In a firefighting robot, a stainless water pipe has to hand over to a flexible hose. This part is the transition.

- Pipe: 60.3 mm outside, 3.6 mm wall, cut square, on the same axis.
- Hose: 32 mm bore, with a G1 1/4 union nut 50 mm across flats that covers 17 mm from the mouth, and a 60° sealing cone to BS 5200. The seat's mouth is 36.8 mm wide.
- Flow: 480 l/min from pipe to hose, with little loss.
- Pressure: up to 16 bar.
- The hose is changed in service; the joint to the pipe is permanent.
- Fire-engine water, sometimes dirty, and frost-free storage.
- 30 a year.

At 30 a year this is a lathe job, from a bar of 304 that welds to the pipe without a change of alloy. One end keeps the pipe's 60.3 mm diameter for 22 mm, so it butts against the pipe and keeps the weld's heat away from the thread.

A sharp step from pipe to hose would cost pressure. The bore narrows from 50 to 33 mm over 16 mm of length instead, about 28° a side, and then runs straight to the seat.

The outer end carries 18 mm of G1 1/4 with a 4 mm relief behind it. The union nut stops 5 mm short of the shoulder, so it always pulls up on the cone. The 60° seat is cut in the mouth, and no loose gasket is needed.

Apart from the lip at the mouth, the thinnest wall is 2.75 mm, under the relief. At 16 bar it sees 1.6 × 16.5 / 2.75 = 10 MPa. The whole part is 44 mm long.

CAD program (CadQuery, mm):

```python
"""Pipe outlet."""

import math
import cadquery as cq

G5_4 = 41.91
PIPE_D = 60.3
BORE = 50
PIPE_OUTLET_L = 44
FEED_BORE = 33
UNION_L = 18
SEAT_CONE_D, SEAT_CONE_ANGLE = 36.8, 60  # BS 5200: the cone in a G1 1/4 nipple


def tan(angle):
    return math.tan(math.radians(angle))


def seat_cone(end, way=1):
    """The corners of the sealing cone in a nipple whose mouth lies at z = end and faces that way."""
    return [(SEAT_CONE_D / 2, end), (FEED_BORE / 2, end - way * (SEAT_CONE_D - FEED_BORE) / 2 / tan(SEAT_CONE_ANGLE / 2))]


r, start = G5_4 / 2, PIPE_OUTLET_L - UNION_L
outlet = (
    cq.Workplane("XZ")
    .polyline([
        (BORE / 2, 0),
        (PIPE_D / 2, 0),
        (PIPE_D / 2, start - 4),
        (r - 1.7, start - 4),
        (r - 1.7, start),
        (r, start),
        (r, PIPE_OUTLET_L - 1.6),
        (r - 1.6, PIPE_OUTLET_L),
        *seat_cone(PIPE_OUTLET_L),
        (FEED_BORE / 2, start - 10),
    ])
    .close()
    .revolve(360, (0, 0, 0), (0, 1, 0))
)

result = outlet
```
